This plate carries a sealed unit's electronics and passes up to 45 W to three ready-bent heat pipes; 500 are needed a year. In mm from its near left corner, with room from (-6,-20) to (99,240), its face takes flush a copper bar 81 x 17 x 6, grooved where the pipes cross it, its centreline running from (12,102) to the right edge at x93, and pipes pressed to 7.8 x 3, tips at y82.5, centred on x36.5/66.5/76.5 and, beyond y144, on x40.5/65/75; past y188 they turn 6 mm round and dive to the right, under the plate. Host M3 screws pass at (8,6), (50,-2), (85,6), (51.5,8), (8,223), (51.5,223) and (76.5,223), while components need M3 threads at x8 y37/75.5/110.5/145.5, x24 y81/115, x51.5 y23.5/56.5/81/115/140.5/170.5, x85 y41.5/81/115/140.5/184, (10,177.5), (29,157) and (50.5,180), and M2 at (28.5,52.5), (72,52.5), (21.5,71.5), (15,128), (34.5,147), (33,168.5) and x59/82.5 y155/177. The face also needs a stepped recess at (22.5,174), 14 mm across to 3 mm deep and 8 mm across to 6 mm deep.

Bar and pipes have to sit flush and conduct well, so I solder them into a milled 6061-T6 plate. Nickel plating lets the solder wet. Solder alone won't leave them flush, so plate, bar and pipes all start 0.15 mm higher at the face and are skimmed together after soldering; the threads are cut then too. Sizes here are after the skim.

The plate is 8 mm thick: the 6.1 mm bar pocket leaves 1.9 mm of floor. Pipe grooves are 8 mm wide and 3.1 mm deep, which gives 0.1 mm of solder a side and a 2 mm rib between the right-hand pair.

The pipes arrive bent, so their flat ends must pass through the plate. The left one gets a curved window 11 mm wide, and the other two share a larger one. Reliefs 3.5 and 6 mm deep in the back let that pair out to the right.

The host screw at y = -2 lies beyond the edge, so a lug of 3.5 mm radius carries it, with 1.8 mm of metal round the hole. M3 threads go right through; M2 threads are blind, 4 mm long. There is also a stepped recess, 14 and 8 mm across.

The model, in CadQuery:

```python
"""Source plate."""

import math

import cadquery as cq

FLAT = (7.8, 3, 2.5)  # width, height, lower corner radius in the source plate
GAP = 0.1  # solder, a side
PLATE_W, PLATE_L, PLATE_T, PLATE_R = 93, 227, 8, 7
CORNER_CUT = (8, 13)  # far right corner
LUG_AT, LUG_R, LUG_ROOT_R = (50, -2), 3.5, 3
RECESS_AT = (22.5, 174)
RECESS_STEPS = [(14, 3), (8, 6)]  # diameter, depth
LEFT, INNER, MIDDLE, RIGHT = 8, 24, 51.5, 85  # columns of holes
NEAR, FAR, ROWS = 6, 223, (81, 115, 140.5)
CLEAR_D = 3.4  # ISO 273 clearance for the host's M3 screws
MOUNT_HOLES = [LUG_AT, (LEFT, NEAR), (MIDDLE, 8), (RIGHT, NEAR), (76.5, FAR), (MIDDLE, FAR), (LEFT, FAR)]
M3 = (3, 0.5)
M2 = (2, 0.4)
M3_HOLES = [*[(LEFT, y) for y in (37, 75.5, 110.5, 145.5)], (10, 177.5), (29, 157), *[(INNER, y) for y in ROWS[:2]],
            *[(MIDDLE, y) for y in (23.5, 56.5, *ROWS, 170.5)], (50.5, 180), *[(RIGHT, y) for y in (41.5, *ROWS, 184)]]
M2_HOLES = [(72, 52.5), (28.5, 52.5), (21.5, 71.5), (15, 128), (34.5, 147), (33, 168.5),
            *[(x, y) for x in (59, 82.5) for y in (155, 177)]]
M2_THREAD_L, M2_DRILL_L = 4, 6  # blind
RUNS = {"left": (36.5, 40.5), "middle": (66.5, 65), "right": (76.5, 75)}
JOG_Y = (130, 144)
JOG_R = 25
GROOVE_W, GROOVE_DEPTH, GROOVE_END_R = FLAT[0] + 2 * GAP, FLAT[1] + GAP, 3
GROOVE_Y = (80, 192)
WINDOW_W, WINDOW_R, WINDOW_ANGLE = 11, 20, 48
TWIN_WINDOW, TWIN_WINDOW_R = [(60, 187), (60, 198), (72.5, 215), (83.5, 198), (80, 187)], 4
UNDERCUTS = [((68, 190), (104, 218), 3.5), ((74, 190), (104, 214), 6)]  # corners, depth: they let the twin pipes out underneath
UNDERCUT_R = 6
BAR_AT, BAR_W, BAR_R = (12, 102), 17, 3
BAR_L = PLATE_W - BAR_AT[0]
BAR_T = 6


def run_side(run, offset):
    """Points along a run, offset to its right: ends of its lines and arcs."""
    near, far = RUNS[run]
    angle = math.atan2(far - near, JOG_Y[1] - JOG_Y[0])
    tangent = JOG_R * math.tan(abs(angle) / 2)
    along = (tangent * math.sin(angle), tangent * math.cos(angle))
    across = (offset * math.cos(angle), -offset * math.sin(angle))
    return [
        (near + offset, GROOVE_Y[0]),
        (near + offset, JOG_Y[0] - tangent),
        (near + along[0] + across[0], JOG_Y[0] + along[1] + across[1]),
        (far - along[0] + across[0], JOG_Y[1] - along[1] + across[1]),
        (far + offset, JOG_Y[1] + tangent),
        (far + offset, GROOVE_Y[1]),
    ]


def plate_blank():
    x, y = LUG_AT
    # centre of the root fillet, seen from the lug's centre
    root_y = -LUG_ROOT_R - y
    root_x = math.sqrt((LUG_R + LUG_ROOT_R) ** 2 - root_y**2)
    ratio = LUG_R / (LUG_R + LUG_ROOT_R)
    return (
        cq.Workplane("XY")
        .moveTo(0, 0)
        .lineTo(x - root_x, 0)
        .tangentArcPoint((x - root_x * ratio, y + root_y * ratio), relative=False)
        .threePointArc((x, y - LUG_R), (x + root_x * ratio, y + root_y * ratio))
        .tangentArcPoint((x + root_x, 0), relative=False)
        .lineTo(PLATE_W, 0)
        .lineTo(PLATE_W, PLATE_L - CORNER_CUT[1])
        .lineTo(PLATE_W - CORNER_CUT[0], PLATE_L)
        .lineTo(0, PLATE_L)
        .close()
        .extrude(-PLATE_T)
        .edges("|Z and (<X or >X or >Y)")
        .fillet(PLATE_R)
    )


def groove(run):
    left = run_side(run, -GROOVE_W / 2)
    right = run_side(run, GROOVE_W / 2)[::-1]
    outline = cq.Workplane("XY").moveTo(*left[0])
    for side in (left, right):
        if side is right:
            outline = outline.lineTo(*side[0])
        outline = (
            outline.lineTo(*side[1])
            .tangentArcPoint(side[2], relative=False)
            .lineTo(*side[3])
            .tangentArcPoint(side[4], relative=False)
            .lineTo(*side[5])
        )
    return (
        outline.close()
        .extrude(-GROOVE_DEPTH)
        .edges("|Z and <Y")
        .fillet(GROOVE_END_R)
        .faces("<Z")
        .edges("not >Y")
        .fillet(FLAT[2])
    )


def arc_window():
    centre = (RUNS["left"][1] + WINDOW_R, GROOVE_Y[1])

    def at(radius, turn):
        angle = math.radians(180 - turn)
        return (centre[0] + radius * math.cos(angle), centre[1] + radius * math.sin(angle))

    outer, inner = WINDOW_R + WINDOW_W / 2, WINDOW_R - WINDOW_W / 2
    return (
        cq.Workplane("XY")
        .moveTo(*at(outer, 0))
        .threePointArc(at(outer, WINDOW_ANGLE / 2), at(outer, WINDOW_ANGLE))
        .tangentArcPoint(at(inner, WINDOW_ANGLE), relative=False)
        .threePointArc(at(inner, WINDOW_ANGLE / 2), at(inner, 0))
        .tangentArcPoint(at(outer, 0), relative=False)
        .close()
        .extrude(-PLATE_T)
    )


def twin_window():
    return cq.Workplane("XY").polyline(TWIN_WINDOW).close().extrude(-PLATE_T).edges("|Z").fillet(TWIN_WINDOW_R)


def undercut(near, far, depth):
    return (
        cq.Workplane("XY", origin=(*near, -PLATE_T))
        .box(far[0] - near[0], far[1] - near[1], depth, centered=False)
        .edges("|Z")
        .fillet(UNDERCUT_R)
    )


def bar_pocket():
    return (
        cq.Workplane("XY", origin=(BAR_AT[0] - GAP, BAR_AT[1], -(BAR_T + GAP)))
        .box(BAR_L + BAR_W / 2, BAR_W + 2 * GAP, BAR_T + GAP, centered=(False, True, False))
        .edges("|Z and <X")
        .fillet(BAR_R + GAP)
    )


plate = plate_blank()
for run in RUNS:
    plate = plate.cut(groove(run))
plate = plate.cut(bar_pocket()).cut(arc_window()).cut(twin_window())
for near, far, depth in UNDERCUTS:
    plate = plate.cut(undercut(near, far, depth))
for diameter, depth in RECESS_STEPS:
    plate = plate.pushPoints([RECESS_AT]).hole(diameter, depth)
plate = plate.pushPoints(MOUNT_HOLES).hole(CLEAR_D)
plate = plate.pushPoints(M3_HOLES).hole(M3[0])
plate = plate.pushPoints(M2_HOLES).hole(M2[0], M2_THREAD_L)
plate = plate.pushPoints(M2_HOLES).hole(M2[0] - M2[1], M2_DRILL_L)

result = plate
```
